The server's rear wall is 1 mm steel, cut by large openings. Between them two upright strips remain, free at the top. The narrower is 39 mm wide from z 27 to z 83. Design one piece that stiffens either strip against a 30 N push at the top, forward or rearward.

Heights z run from the server's underside, y forward from its rear edge, and x from a line on the strip. The wall's rear face is at y 4. It has two 3.1 mm holes at x 7, z 36 and 74.

Screw heads 5.5 mm across sit at x −5 and x 23.5 and must stay open to a driver. Cable plugs below reach z 23. Nothing may pass y −20, and the cover's underside is at z 85.1. Two go in each server, so 60,000 a year.

Under 30 N a bare strip would lean 30 × 56³ / (3 × 210,000 × 3.25) = 2.6 mm. The stiffener therefore needs depth along y, and the room behind the wall gives it.

It is an open folded section in 1 mm galvanised steel, stamped and bent. A 20 mm flange lies on the wall and takes two rivets. A leg runs back to y −18, and a short lip turns in to x 12. The lip puts metal far from the wall and keeps a raw edge from facing rearward. The section has about 3,400 mm⁴, so the same push gives only 7 MPa in the post. It cannot relieve the wall's own sheet at z 27, which still sees 30 × 56 / 6.5 = 258 MPa; that place needs a test.

The flange spans x 0 to 20, between the two screw heads. The post starts at z 27, which leaves 4 mm above the plugs, and ends at z 84 under the cover. One shape serves both places.

The model, in FreeCAD:

```python
"""Rear post."""

import FreeCAD as App
import Part
from FreeCAD import Vector

T = 1
RIVET_HOLE = 3.1
REAR_Y, REAR_TOP = 4, 84


def upright_edges(shape, x):
    return [
        e for e in shape.Edges
        if e.BoundBox.ZLength > 1 and all(abs(v.X - x) < 1e-4 for v in e.Vertexes)
    ]


points = [
    (0, REAR_Y), (20, REAR_Y), (20, -18), (12, -18),
    (12, -18 + T), (20 - T, -18 + T), (20 - T, REAR_Y - T), (0, REAR_Y - T),
]
outline = Part.makePolygon([Vector(x, y, 27) for x, y in points + points[:1]])
post = Part.Face(outline).extrude(Vector(0, 0, REAR_TOP - 27))

# Inside, then outside of the bends
post = post.makeFillet(T, upright_edges(post, 20 - T))
post = post.makeFillet(2 * T, upright_edges(post, 20))

# Rivet holes to the rear wall
rivets = [
    Part.makeCylinder(RIVET_HOLE / 2, 3, Vector(7, REAR_Y + T, z), Vector(0, -1, 0))
    for z in (36, 74)
]
post = post.cut(rivets)

result = post
Part.show(result)
```
